- Cross member in the flat tray frame of a field cart. It carries the rear end of the frame's centre rail.
- Positions count from the cart's centre line, along the rail.
- It fits between two side rails, whose inner faces are at ±490. All neighbouring rails are 30 mm square, and top and bottom must be flush with them.
- At each end it stands on a plate, with upright M6 bolts at ±440 and ±475.
- In the middle a joining plate lies underneath, with upright M6 bolts at ±22.
- The centre rail brings 25 N down at the middle; allow three times that over ridges.
- Rain, dust and fertiliser. Two a year.

To lie flush, the rail is the same 30 mm square as its neighbours: 6063-T6 tube with a 2 mm wall, sawn to 980 mm to fill the gap between the side rails.

The load is small. With 75 N in the middle and 880 mm between the inner end bolts, it bends 75 x 880³ / (48 x 70,000 x 29,400) = 0.5 mm.

The bolts matter more, because tightening an M6 through a hollow tube would dent it. Each of the six places has a 10.2 mm hole in the top wall and a 6.6 mm hole in the bottom. A 10 mm sleeve drops through the top and stands on the bottom wall, so the bolt clamps the sleeve. All holes run the same way, and one drilling jig does them.

CAD program (CadQuery, mm):

```python
"""Middle rail."""

import cadquery as cq

TUBE_R = 2  # outer corners of the tubes
SLEEVE_HOLE = 10.2
RAIL, RAIL_WALL = 30, 2
SIDE_RAIL_X = 505
MIDDLE_BOLT_X = (475, 440)
TEE_BOLT_X = 22
CLEAR = {3: 3.4, 4: 4.5, 5: 5.5, 6: 6.6, 8: 9}
BOTH = (-1, 1)


def tube(width, height, wall, length):
    """A length of rectangular tube along y."""
    bore = cq.Workplane("XY").box(width - 2 * wall, length, height - 2 * wall)
    return cq.Workplane("XY").box(width, length, height).edges("|Y").fillet(TUBE_R).cut(bore)


def mirrored(values):
    return [s * v for s in BOTH for v in values]


# The holes for bolts through the tube, and for their sleeves in its near wall.
result = (
    tube(RAIL, RAIL, RAIL_WALL, 2 * SIDE_RAIL_X - RAIL)
    .faces(">Z")
    .workplane(origin=(0, 0, RAIL / 2))
    .pushPoints([(0, y) for y in mirrored((*MIDDLE_BOLT_X, TEE_BOLT_X))])
    .cboreHole(CLEAR[6], SLEEVE_HOLE, RAIL_WALL)
)
```
